Two of a carriage's four track rollers must be set against their shaft to take out the play. Design the part that holds such a roller's pin and moves it.
- It sits in a 15 mm plate, in a 22 H7 bore with a counterbore 30.5 mm across and 5 mm deep on top. Nothing may stand above the plate.
- The pin comes from below: M8 thread, with a 12 mm shank that enters 2.5 mm past the plate's underside.
- A 30 mm spacer on the pin must be clamped against the plate's underside.
- Adjustment: at least 0.6 mm each way, from above, with the carriage on its track.
- The track pushes up or down on the roller with up to 1,000 N, about 20 mm from the pin's axis.
- Dry indoor use; 400 a year.

Turning an off-centre thread is the shortest way to move the pin. The M8 thread sits 0.75 mm off the body's axis. Starting with the offset along the travel, a quarter turn either way moves the roller 0.75 mm toward or away from its shaft.

The body is 21.96 mm, a hand fit in the 22 mm bore. The 30 mm flange fills the counterbore flush and bears on its floor. The lower end stops 0.3 mm short of the plate's underside. Without that gap the spacer could seat on the bush and leave it loose; with it, the pin pulls flange and spacer together through the plate and locks the setting.

A 12 mm bore guides the pin's shank, and 12 mm of thread remain, 1.5 diameters. Two 3 mm holes in the flange, 21 mm apart, take a pin spanner from above.

I turn it from 303 stainless, which cuts well and needs no coating on its fits. Thread and spanner holes are cut on the mill.

The part in FreeCAD (millimetres):

```python
"""X eccentric bush. Its origin is on the plate's underside, and z points down to the roller, so the flange lies at the lowest z."""

import math
import FreeCAD as App
import Part
from FreeCAD import Vector

BOTH = (-1, 1)
POINT = 118  # drill point
LEAD_IN = 0.5
SLIP = 0.02  # off a shaft or spigot that is pushed in by hand


class X_GUIDE:
    bore = 12
    plate = 15
    pilot = 2.5
    thread = 8
    bush = 22
    flange = 30
    flange_h = 5
    throw = 0.75
    peg = 3


def turned(profile):
    """Revolves an outline of (diameter, z) about z."""
    points = [Vector(d / 2, 0, z) for d, z in profile]
    half = Part.Face(Part.makePolygon(points + points[:1]))
    return half.revolve(Vector(0, 0, 0), Vector(0, 0, 1), 360)


def bush_profile(g):
    """It ends short of the plate's face, so that the pin clamps its flange."""
    body = g.bush - 2 * SLIP
    return [(body - 0.6, -0.3), (body, -0.6), (body, g.flange_h - g.plate), (g.flange, g.flange_h - g.plate), (g.flange, -g.plate)]


def bush_holes(g):
    end = bush_profile(g)[0][1]
    seat = g.pilot + LEAD_IN + end
    pin = [Part.makeCylinder(g.thread / 2, g.plate + end, Vector(g.throw, 0, -g.plate)),
           Part.makeCylinder(g.bore / 2, seat, Vector(g.throw, 0, end - seat))]
    spanner = []
    for k in BOTH:
        at = Vector(0, k * (g.flange / 2 - 1.5 * g.peg), -g.plate)
        spanner.append(Part.makeCylinder(g.peg / 2, g.peg, at))
        spanner.append(Part.makeCone(g.peg / 2, 0, g.peg / 2 / math.tan(math.radians(POINT / 2)), at + Vector(0, 0, g.peg)))
    return pin + spanner


g = X_GUIDE

profile = bush_profile(g)
bush = turned([(0, profile[0][1]), *profile, (0, -g.plate)])
for hole in bush_holes(g):
    bush = bush.cut(hole)

result = bush.removeSplitter()
Part.show(result)
```
